- One of two flat sides, 560 mm apart, of a blast chamber with shot recovery. 40 a year.
- Datum: blast wheel's centre; x toward the tank, z up, mm.
- Cross walls welded between the sides, by outer face. Roof: (490, 500), (410, 500), (−43, 1040), (−665, 1040). Back: (−665, 960), (−345, 736). Inner: (−61, 766), (341, 70), (437, 125), (490, 125). The mouth, at x 490, stays open. A hopper's end walls, at x −349 and −61, are welded in too; they run from the lower end of the back and the upper end of the inner wall down past the sides.
- A support angle, x −370 to 250, joins the outside at z 595, the side's lower limit except along the inner wall.
- A tray 272 wide with 60 high ends slides out sideways, centred at x −205, base z 697. Its cover: M5 at x −205 ± 152, z 728.
- Seal: M5 at x 462, z 162, 312, 462.
- Wear plates: M6 at (361, 174), (362, 273), (16, 830), (274, 523).
- Load: at most 3.75 kN at the angle; 3 kPa suction.

The side follows the walls' outline but stands 10 mm beyond them, so every wall can be fillet-welded from outside, where the torch reaches. At the mouth it ends flush, because the seal sits there.

I cut it from 5 mm S355. Suction on a free span of 500 mm bends it with about 0.5 × 0.003 × 500² / 5² = 15 MPa, and the weight at the support angle, whose bolts stand 52.5 mm out from the side, adds about 3750 × 52.5 × 6 / (620 × 5²) = 76 MPa. Together that is 91 MPa, about a quarter of the steel's 355. The bolted wear plates take the shot, so the side itself needs no hard steel.

The lower edge runs level at z 595 along the support angle as far as x 26, then follows the inner wall down to the mouth.

The tray's window is 278 × 68 mm: 3 mm to spare at each side, and high enough for the tray's ends. Seal and cover holes are threaded M5; wear-plate holes are 6.6 mm clearance. One laser program cuts outline, window and holes, and both sides use the same blank.

The part in OpenSCAD (millimetres):

```openscad
// Side plate. Stands a weld's width proud of the walls that lie between the pair; y is up.

$fn = 96;
SIDES = [-1, 1];
FAIRLEAD_PITCH = 150;
HEAD_H = 1930;
HEAD_GAP = 30;
RAIL_H = 100;
RAIL_Z = [RAIL_H / 2, 910, 1295, HEAD_H - RAIL_H / 2];
LEDGE_Z = RAIL_Z[2] + RAIL_H / 2;
CORE_X = -520;
CORE_Z = 750;
THROW = 30;
AIM = [cos(THROW), sin(THROW)];
SPIN = [-sin(THROW), cos(THROW)];
BODY_T = 4;
WALL_T = 5;
MARGIN = 10;
MOUTH_X = -HEAD_GAP - CORE_X;
MOUTH_LOW = 125;
MOUTH_HIGH = 500;
MOUTH_LIP = 80;
INLET_S = 330;
FLOOR_H = -110;
CROWN_Z = 1040;
ROOF_SLOPE = 50;
BACK_X = -665;
SCROLL_R = 200;
CHEEK_LINER = [560, 155];
CHEEK_LINER_HOLES = [for (side = SIDES) side * 200];
WEIR_Z = 736;
CHUTE_SLOPE = 35;
OUTLET_X = -205;
HOPPER_W = 280;
TROUGH_H = 260;
VALVE_Z = -OUTLET_X / tan(THROW);  // the outlet lies on the wheel's axis
VALVE_T = 6;
VALVE_TOP_T = 10;
CHAMBER_H = 66;
TROUGH_Z = VALVE_Z + VALVE_T + CHAMBER_H + VALVE_TOP_T;
SCREEN_Z = TROUGH_Z + TROUGH_H;
SCREEN_W = HOPPER_W - 8;
SCREEN_EAR = [110, 60];
// the screen has three grains' room all round, and 35 over its rim
WINDOW = [SCREEN_W + 6, SCREEN_EAR[1] + 8];
WINDOW_Z = SCREEN_Z + SCREEN_EAR[1] / 2 + 1;
SCREEN_SCREWS = [for (side = SIDES) [side * 152, 0]];
ANGLE = [75, 50, 6, 620];
ANGLE_X = -60;
SEAL_SCREW = 28;
SEAL_SHORT_HOLES = [-FAIRLEAD_PITCH, 0, FAIRLEAD_PITCH];
MOUTH_MID = (MOUTH_HIGH + MOUTH_LOW) / 2;
LINER_T = 6;
SIDE_LINER_SCREWS = [[400, -30], [450, 55]];

function polar(r, angle) = [r * cos(angle), r * sin(angle)];

// x and z of a point s along the throw and h along the blast wheel's axis.
function slant(s, h) = AIM * s + SPIN * h;

HOPPER_BACK = OUTLET_X - HOPPER_W / 2 - BODY_T;
FLOOR_S = (MOUTH_LOW - SPIN[1] * FLOOR_H) / AIM[1];
CROWN_X = MOUTH_X - MOUTH_LIP - (CROWN_Z - MOUTH_HIGH) / tan(ROOF_SLOPE);

// The straight leg of the corridor's roof, between its bends at the lip and the crown.
LIP_SETBACK = 10 * tan(ROOF_SLOPE / 2);
CROWN_SETBACK = (SCROLL_R + LINER_T + WALL_T) * tan(ROOF_SLOPE / 2);
ROOF_LEG = (CROWN_Z - MOUTH_HIGH) / sin(ROOF_SLOPE) - LIP_SETBACK - CROWN_SETBACK;
UP_ROOF = polar(1, 180 - ROOF_SLOPE);
UNDER_ROOF = polar(1, 270 - ROOF_SLOPE);
ROOF_FOOT = [MOUTH_X - MOUTH_LIP, MOUTH_HIGH] + UP_ROOF * LIP_SETBACK;

// The height of the chute's underside.
function chute_z(x) = WEIR_Z + (HOPPER_BACK + BODY_T - x) * tan(CHUTE_SLOPE);

SEAL_X = MOUTH_X - SEAL_SCREW;
CHEEK_MID = ROOF_FOOT + UP_ROOF * (ROOF_LEG / 2)
    + UNDER_ROOF * (WALL_T + LINER_T + 1 + CHEEK_LINER[1] / 2);

s = INLET_S - MARGIN;
ledge = LEDGE_Z - CORE_Z;
turn = MARGIN * tan(ROOF_SLOPE / 2);
heel = ANGLE_X - ANGLE[3] / 2 - MARGIN;

module outline() {
    polygon([
        [MOUTH_X, MOUTH_LOW - MARGIN],
        [MOUTH_X, MOUTH_HIGH + MARGIN],
        [MOUTH_X - MOUTH_LIP + turn, MOUTH_HIGH + MARGIN],
        [CROWN_X + turn, CROWN_Z + MARGIN],
        [BACK_X - MARGIN, CROWN_Z + MARGIN],
        for (x = [BACK_X - MARGIN, heel]) [x, chute_z(x) - MARGIN / cos(CHUTE_SLOPE)],
        [heel, ledge],
        slant(s, (ledge - AIM[1] * s) / SPIN[1]),
        slant(s, FLOOR_H - MARGIN),
        slant(FLOOR_S - MARGIN * tan(THROW / 2), FLOOR_H - MARGIN)
    ]);
}

module rounded_rectangle(size, r) {
    offset(r = r) square([size[0] - 2 * r, size[1] - 2 * r], center = true);
}

module holes(spots, r) {
    for (spot = spots) translate(spot) circle(r);
}

linear_extrude(WALL_T)
    difference() {
        outline();
        // the screen slides out here, with what it has caught
        translate([OUTLET_X, WINDOW_Z]) rounded_rectangle(WINDOW, 4);
        holes([for (z = SEAL_SHORT_HOLES) [SEAL_X, MOUTH_MID + z]], 2.5);
        holes([for (spot = SCREEN_SCREWS) [OUTLET_X, WINDOW_Z] + spot], 2.5);
        holes([for (spot = SIDE_LINER_SCREWS) slant(spot[0], spot[1])], 3.3);
        holes([for (along = CHEEK_LINER_HOLES) CHEEK_MID + UP_ROOF * along], 3.3);
    }
```
